A saw bar hangs 19.05 mm below its swinging holder, and this part fills the gap, clamps the bar and houses the chain tensioner. From the sprocket's axis, along the bar and across it, two M10 bolts pass at (65, 0) and (111, 0) mm. Chain oil comes down from the holder at (97, 19). The bar is moved by a 12 mm round dog with 14 mm of travel about (88, -17), drawn by an M6 x 50 screw that comes in from the side of the bar's nose. The chain runs round the sprocket at 44 mm radius and along the bar from 36.8 mm off its centreline, 0.8 mm higher than the bar's face. Chain pull is 0.7 kN and the swing's torque 130 N m. It works in oil and sawdust; 150 a year.

The gap sets the thickness, and 19.05 mm plate fills it without milling the faces. I laser-cut the outline and the bolt holes from S355. The 5 mm oil hole is too narrow for the laser in plate this thick, so it is drilled, and the dog's slot is milled, since a laser's edge would not hold its 0.2 mm of play. Then the part is zinc-plated.

The chain rides slightly above the bar's face, so the part must stay inside it. It is 56 mm wide, which leaves nearly 9 mm to the chain on each side. It starts 54 mm from the axis, 10 mm outside the chain on the sprocket. Its 72 mm length spreads the clamping over both bolts.

The dog runs in a through slot of 26.2 x 12.2 mm, its own width plus 14 mm of travel and 0.2 mm of play. A 6.6 mm hole drilled in from the outer end, at mid-thickness, lets the M6 screw pull the dog outward and tighten the chain. Its head stays in reach at that end. A 5 mm hole carries the oil through to the bar.

CAD program (OpenSCAD, mm):

```openscad
// Bar seat.

$fn = 96;
eps = 0.01;

T19 = 19.05;
CLEAR_6 = 6.6;
CLEAR_10 = 11;
BAR_SCREWS_U = [65, 111];
BAR_SEAT_U = [54, 126];
BAR_SEAT_HALF = 28;
BAR_SEAT_R = 4;
OIL_HOLE = [97, 19];  // by the run of the chain that leaves the sprocket
OIL_WAY_D = 5;
TENSION_AT = [(BAR_SCREWS_U[0] + BAR_SCREWS_U[1]) / 2, -17];
TENSION_TRAVEL = 14;
TENSION_DOG_D = 12;

TENSION_SLOT = [TENSION_TRAVEL + TENSION_DOG_D + 0.2, TENSION_DOG_D + 0.2];
TENSION_SCREW = [BAR_SEAT_U[1], TENSION_AT[1], T19 / 2];

module slot(length, width) {
    hull()
        for (side = [-1, 1])
            translate([side * (length - width) / 2, 0])
                circle(d = width);
}

module bar_jaw_blank() {
    difference() {
        offset(r = BAR_SEAT_R) offset(delta = -BAR_SEAT_R)
            translate([BAR_SEAT_U[0], -BAR_SEAT_HALF])
                square([BAR_SEAT_U[1] - BAR_SEAT_U[0], 2 * BAR_SEAT_HALF]);
        for (u = BAR_SCREWS_U)
            translate([u, 0])
                circle(d = CLEAR_10);
    }
}

difference() {
    linear_extrude(T19)
        difference() {
            bar_jaw_blank();
            translate(OIL_HOLE)
                circle(d = OIL_WAY_D);
            translate(TENSION_AT)
                slot(TENSION_SLOT[0], TENSION_SLOT[1]);
        }

    // The tension screw's way, from the end of the seat into the slot
    translate(TENSION_SCREW + [eps, 0, 0])
        rotate([0, -90, 0])
            cylinder(d = CLEAR_6, h = BAR_SEAT_U[1] - TENSION_AT[0] + eps);
}
```
